- A smooth outer cover for the left arm of a robot's tool rack. It hides screw heads and gives gloves and cables nothing to catch on.
- Datum: x from the robot's centre plane, forward distance from the plane of its arms, height from the mounting plates' lower end.
- Mounting plate: outer face at x = 298, ending 97 forward, with two flush screw heads at 35 forward, 560 high and at 75, 590.
- Rack arm: 6 mm sheet, outer face at x = 294. It turns inward by 6.5° from 112 forward and ends at 413. Its top edge rises from 578 high at 12 forward to 626 at 96, and falls to 596 at the end. Two more flush screw heads lie in its outer face, at 367 and 397 along it, 576 high.
- Two 3.5x16 tapping screws come through the arm from inside, at 305 and 335 along it, 578 high.
- A brace below has its top edge at 516 high at 65 forward, 550 at 314 and 556 at 372.
- A stop button, 40 mm across, sits at 36 forward, 630 high: keep clear.
- Stay inside x = 306. Outdoors. 20 a year.

The cover has to pass from a flat plate to an arm that turns away from it, with a changing thickness. At 20 a year that is a job for powder printing, in painted PA12. It lies tilted by 40° in the printer, because it is 405 mm long.

Over the mounting plate it is a 2.5 mm skin, out to x = 301, and a step takes up the plate's front edge. From there it follows the arm and thins to about 6 mm off it at 268 forward. Then it swells to 20 mm and more, where the two screws need depth: their 2.8 mm pilot holes are 12 deep for the 10 mm of screw that comes through the arm. No screw shows outside.

The two screws alone would leave the rear end loose: a pull of 10 N would bend it more than 30 mm off the mounting plate, and a glove or cable could catch behind it. So the inner face stands back by 0.5 mm from the rear end to 120 forward, and is bedded there on plate and arm in neutral-cure silicone, taped down until that has set. Even if only the last 10 mm, 95 mm high, took the pull, that is 10 / 950 = 0.01 N/mm², and such silicone bears over 0.5. To take the cover off, the silicone is cut with a wire. The same room clears the outside of the arm's bend, into which a straight face would bite 0.2 mm.

Square edges would catch too, so the outer face is rounded by 1.5 mm all round, at the front end as well, and its four corners by 3 mm. From 268 to 292 forward it rises evenly, at 24°: a step of 10 mm at 70° would catch a glove or cable that slides forward along it.

The top follows the arm's edge, so the two read as one piece, and passes about 13 mm below the stop button. The underside keeps 0.9 mm or more above the brace, so the brace can be fitted after the cover.

The part in build123d (millimetres):

```python
"""Left rack cover. y points to the rear, so what lies forward is negative; the finished part is turned by -40 degrees about x, for the printer."""

import math
from collections import namedtuple
from functools import cache
from build123d import *

PRINT_TILT = -40
MOUNT_X = 294
MOUNT_T = 4
ARM_T = 6
ARM_SPLAY = 6.5
ARM_BEND = 112
COVER_SCREWS = [(305, 578), (335, 578)]
BED, BED_END = 0.5, 120  # room for the silicone under the cover, and how far forward it reaches
EDGE = 1.5  # rounding of the outer edges
RACK_TOP = [(6, 575, 3), (96, 626, 12), (159, 617, 150), (250, 602, 300), (305, 599, 300), (411, 596, 3)]  # distance forward, height
BEAM_Z = (556, 596)
UP, DOWN = (0, 0, 1), (0, 0, -1)
CUT = Mode.SUBTRACT
Folding = namedtuple("Folding", "flat t radius bends")  # bends: (x of the line, angle), from the base outward


def outline(corners, plane=Plane.XY):
    """A face inside these corners; a third number rounds that corner."""
    corners, marks = list(corners), []
    for a, b, c in zip(corners[-1:] + corners, corners, corners[1:] + corners[:1]):
        p = Vector(b[:2])
        u, v = (Vector(a[:2]) - p).normalized(), (Vector(c[:2]) - p).normalized()
        half = math.radians(u.get_angle(v)) / 2
        marks.append([p + u * (b[2] / math.tan(half)), p + (u + v).normalized() * (b[2] / math.sin(half) - b[2]), p + v * (b[2] / math.tan(half))] if len(b) > 2 else [p])
    edges = []
    for here, following in zip(marks, marks[1:] + marks[:1]):
        edges += [Edge.make_three_point_arc(*here)] if len(here) > 1 else []
        edges.append(Edge.make_line(here[-1], following[0]))
    return plane * Face(Wire(edges))


def rod(d, length, at=(0, 0, 0), along=UP):
    return Solid.make_cylinder(d / 2, length, Plane(at, z_dir=along))


def pierced(face, holes=(), windows=()):
    """A flat blank with round holes (x, y, d) and windows."""
    with BuildSketch() as blank:
        add(face)
        for x, y, d in holes:
            with Locations((x, y)):
                Circle(d / 2, mode=CUT)
        for window in windows:
            add(window, mode=CUT)
    return blank.sketch.face()


def k_factor(sheet):
    return 0.38 if sheet.radius <= sheet.t else 0.43 if sheet.radius <= 3 * sheet.t else 0.5


def allowance(sheet, angle):
    return math.radians(abs(angle)) * (sheet.radius + k_factor(sheet) * sheet.t)


def legs(sheet):
    """Where the flat lies after none, one, two ... of its bends."""
    places = [Location()]
    for x, angle in sheet.bends:
        half, z = allowance(sheet, angle) / 2, sheet.t + sheet.radius if angle > 0 else -sheet.radius
        places.append(places[-1] * Pos(x - half, 0, z) * Rot(0, -angle, 0) * Pos(-x - half, 0, -z))
    return places


def point(frame, x=0, y=0, z=0):
    return tuple(round(v, 4) + 0 for v in (frame * Pos(x, y, z)).position)


def sideways(corners, x0, x1):
    """An outline in y and z, drawn out from x0 to x1."""
    return Solid.extrude(outline(corners, Plane.YZ.offset(x0)), (x1 - x0, 0, 0))


def tilt_to_print(shape, turn=Rot(PRINT_TILT, 0, 0)):
    """A long piece lies aslant, to fit the printer."""
    add(turn * shape, mode=Mode.REPLACE)


BRACE_TOP = [(18, 484), (65, 516), (314, 550), (372, BEAM_Z[0])]  # distance forward, height


def rack_arm_sheet(side):
    """x runs forward."""
    under = [(413, BEAM_Z[0] + 1), (345, BEAM_Z[0] + 1), (314, 552), (65, 520), (12, 505)]
    return Folding(pierced(outline([(12, 578), *RACK_TOP[1:-1], (413, BEAM_Z[1]), *under]), [(x, z, 4.4) for x, z in COVER_SCREWS]), ARM_T, 1.5 * ARM_T, [(ARM_BEND, side * ARM_SPLAY)])


def rack_arm_place(side):
    return Plane((side * MOUNT_X + ARM_T * (side < 0), 0, 0), x_dir=(0, -1, 0), z_dir=(-1, 0, 0)).location


@cache
def rack_arm_face(side, outer):
    """The inner or outer face of the arm's splayed leg; z looks along -x."""
    return rack_arm_place(side) * legs(rack_arm_sheet(side))[1] * Pos(0, 0, ARM_T * ((side > 0) != outer))


@cache
def make_left_rack_cover():
    face, outer = rack_arm_face(1, True), MOUNT_X + MOUNT_T
    on_arm = lambda s, out=0: point(face, s, 0, -out)[:2]
    plan = [(outer + BED, 0), (outer + BED, -99), (MOUNT_X + BED, -99), on_arm(ARM_BEND, BED), on_arm(BED_END, BED), on_arm(BED_END), on_arm(420), (287, -420),
            (293, -292, 20), (*on_arm(268, 6), 20), (outer + 3, -105, 50), (outer + 3, 0)]
    under = [(-s, z + 1, r) for (s, z), r in zip(BRACE_TOP[:0:-1], (50, 50, 3))]
    with BuildPart() as part:
        add(sideways([*[(-s, *rest) for s, *rest in RACK_TOP], (-RACK_TOP[-1][0], BEAM_Z[0] + 1, 3), *under, (-6, 478, 3)], 240, 320))
        extrude(outline(plan), 700, dir=UP, mode=Mode.INTERSECT)
        fillet(part.faces().sort_by(Axis.X)[-1].edges().sort_by(Axis.Y)[-1:], EDGE)  # from the rear edge it runs on round the whole outer face, which has no sharp corner
        add([face * rod(2.8, 12, (s, z, 0), DOWN) for s, z in COVER_SCREWS], mode=CUT)
        tilt_to_print(part.part)
    return part.part


result = make_left_rack_cover()
```
